Each pick-up head has a small vacuum filter that an operator opens by hand. This part is the half that stays on the head. Distances along the filter's axis are from the middle of its strap, positive towards the cap.

- It lies on a flat face 3 mm from its axis, which runs from -4.0 to +4.0. Behind -4.0 stands the post that carries the head. Its top is level with the face at the head's middle setting, and the head is set up to 0.25 higher or lower on it.
- A spring-steel strap, 6.5 wide and 3.25 inside radius, holds it down. It must neither slide nor turn when the cap is unscrewed.
- Cap: face at +4.3, internal thread M5 x 0.5, 4.4 long. A step 5.5 inside the cap's face holds a foam disc, which must be squeezed to 1.5 mm and have flow over most of its area.
- A 3 x 2 mm hose pushes on at the other end.
- Flow about 4 l/min at -70 kPa; the head stops and starts 18,000 times an hour.
- 960 are needed a year.

Being opened by hand again and again asks for a fine thread that doesn't gall. Brass C360 gives that, and the part is turned from bar and drilled from both ends.

Two collars, 8 across, stand 6.7 apart on each side of the strap, which leaves it 0.1 at each edge. They stop the body from sliding. A milled flat 3 mm from the axis lies on the head's face and takes the torque when the cap is turned. The hose-side collar reaches 0.7 past the face and over the post, so on a head set 0.25 low a flat of one depth would strike the post by 0.25 and couldn't lie on the face. The flat's first 1 mm at the hose end is therefore milled deeper, to 2.5 from the axis, which clears the post by 0.25 at the lowest setting.

The thread reaches 4 mm into the cap, so 1.5 remains for the foam before the cap's step. A relief 1.1 wide at its root lets the cap's face close on the collar. The bore behind the foam is 2.5 and opens to 3.5 at the end, which spreads the flow over the disc.

The hose end has a 2.7 ridge for the hose's 2 mm bore, and a 1.4 hole that leaves 0.45 of wall at its 2.3 neck.

The part in CadQuery (millimetres):

```python
"""Filter body. Z runs along its axis towards the cap, from the outer face of the hose-side collar; the strap's middle is at z = 4.7. The flat faces +X."""

import math
import cadquery as cq

POINT = 0.3  # height of a drill's point over its diameter
LEAD = 0.5  # chamfer of the hose-side collar
MOUTH = 0.3  # width of the hose ridge at its full diameter
STRAP_SCREW = (4, -5)
FILTER_D = 6.5
FILTER_L = 9
FILTER_THREAD = 5
FILTER_THREAD_L = 4
FILTER_X = -0.7
FILTER_BORE = 1.4
FILTER_ROOM = 2.5
FILTER_ROOM_Z = 3
FILTER_COLLAR_D, FILTER_FLAT = 8, 3  # a collar each side of the strap, and a flat that lies on the head's face
POST_FLAT, POST_FLAT_L = 2.5, 1  # the flat's deeper end at the hose, which clears the post when the head is set low
PLENUM_D = 3.5
RELIEF_D = 4.2
RELIEF_W = 1.1
BARB_L = 4
TUBE_BORE, RIDGE_D, NECK_D, NECK_L = 2, 2.7, 2.3, 2 * RELIEF_W  # the filter's barbs
STRAP_W = 6.5


def outline(*corners):
    """Corners (r, z), or (r, z, c) with a chamfer of c, as a list of points."""
    points = []
    for before, (r, z, *size), after in zip(corners[-1:] + corners[:-1], corners, corners[1:] + corners[:1]):
        for other in (before, after) if size else ():
            length = math.hypot(other[0] - r, other[1] - z)
            points.append((r + (other[0] - r) * size[0] / length, z + (other[1] - z) * size[0] / length))
        points += [] if size else [(r, z)]
    return points


WAIST = [STRAP_SCREW[0] - FILTER_X + s * (STRAP_W / 2 + 0.1) for s in (-1, 1)]
FILTER_TOP = FILTER_L + FILTER_THREAD_L
FILTER_PROFILE = outline(
    (FILTER_BORE / 2, -BARB_L), (TUBE_BORE / 2, -BARB_L), (RIDGE_D / 2, -NECK_L - MOUTH), (RIDGE_D / 2, -NECK_L), (NECK_D / 2, -NECK_L), (NECK_D / 2, 0),
    (FILTER_COLLAR_D / 2, 0, LEAD), (FILTER_COLLAR_D / 2, WAIST[0]), (FILTER_D / 2, WAIST[0]), (FILTER_D / 2, WAIST[1]), (FILTER_COLLAR_D / 2, WAIST[1]), (FILTER_COLLAR_D / 2, FILTER_L),
    (RELIEF_D / 2, FILTER_L), (RELIEF_D / 2, FILTER_L + RELIEF_W), (FILTER_THREAD / 2, FILTER_L + RELIEF_W), (FILTER_THREAD / 2, FILTER_TOP, 0.4),
    (FILTER_ROOM / 2, FILTER_TOP, (PLENUM_D - FILTER_ROOM) / 2), (FILTER_ROOM / 2, FILTER_ROOM_Z), (FILTER_BORE / 2, FILTER_ROOM_Z - POINT * (FILTER_ROOM - FILTER_BORE)))

body = cq.Workplane("XZ").polyline(FILTER_PROFILE).close().revolve(360, (0, 0), (0, 1))
for x, length in ((FILTER_FLAT, FILTER_L), (POST_FLAT, POST_FLAT_L)):
    body = body.cut(
        cq.Workplane("XY", origin=(x, 0, 0)).box(FILTER_D, FILTER_COLLAR_D, length, centered=(False, True, False))
    )

result = body
```
